- Seals the cover of a wall-mounted switch box against dust and water jets (IP65), at -25 to +40 °C. The cover is taken off for service and put back.
- Datum: the box's outline, 150 x 200 mm.
- Box: a lip runs all round. Its flat is from 5 to 9.8 mm inside the outline, then it rounds away inwards.
- Cover: a tray, 145.6 x 195.6 mm inside, with a 1.3 mm radius where floor meets skirt. The part stays with the cover when it is lifted.
- Metal stops hold the cover's inner face 3.4 mm from the lip. They begin 13 mm inside the outline.
- Wanted squeeze: 25 to 40% of the free thickness.
- 10,000 a year.

The gap is fixed at 3.4 mm, so the free thickness sets the squeeze. At 5 mm it is 1.6 / 5 = 32%, near the middle of the range, with room for error in a welded box.

The material is closed-cell foam, which takes up little water. It is self-adhesive on one side, so it stays in the cover.

It is cut as one closed frame on a steel-rule die. A frame wastes the foam in its middle, but it has no joints to leak.

Outside it measures 141 x 191 mm, which keeps it 2.3 mm from the cover's skirt and off the radius there. The strip is 7 mm wide. It covers the lip's whole flat, with 0.5 mm over on the outside and 1.7 mm on the inside, and ends 1.5 mm short of the metal stops. The corners are rounded to 3 mm.

The model, in OpenSCAD:

```openscad
// Cover gasket. At its free thickness; the lip squeezes it by a third.

$fn = 96;

WIDTH = 150;
HEIGHT = 200;
GASKET_INSET = 4.5;
GASKET_W = 7;
GASKET_T = 5;
GASKET_ROUND = 3;

module rounded_rectangle(width, height, radius) {
    offset(r = radius)
        square([width - 2 * radius, height - 2 * radius], center = true);
}

module gasket() {
    linear_extrude(height = GASKET_T)
        difference() {
            rounded_rectangle(WIDTH - 2 * GASKET_INSET, HEIGHT - 2 * GASKET_INSET, GASKET_ROUND);
            rounded_rectangle(WIDTH - 2 * (GASKET_INSET + GASKET_W), HEIGHT - 2 * (GASKET_INSET + GASKET_W), GASKET_ROUND);
        }
}

gasket();
```
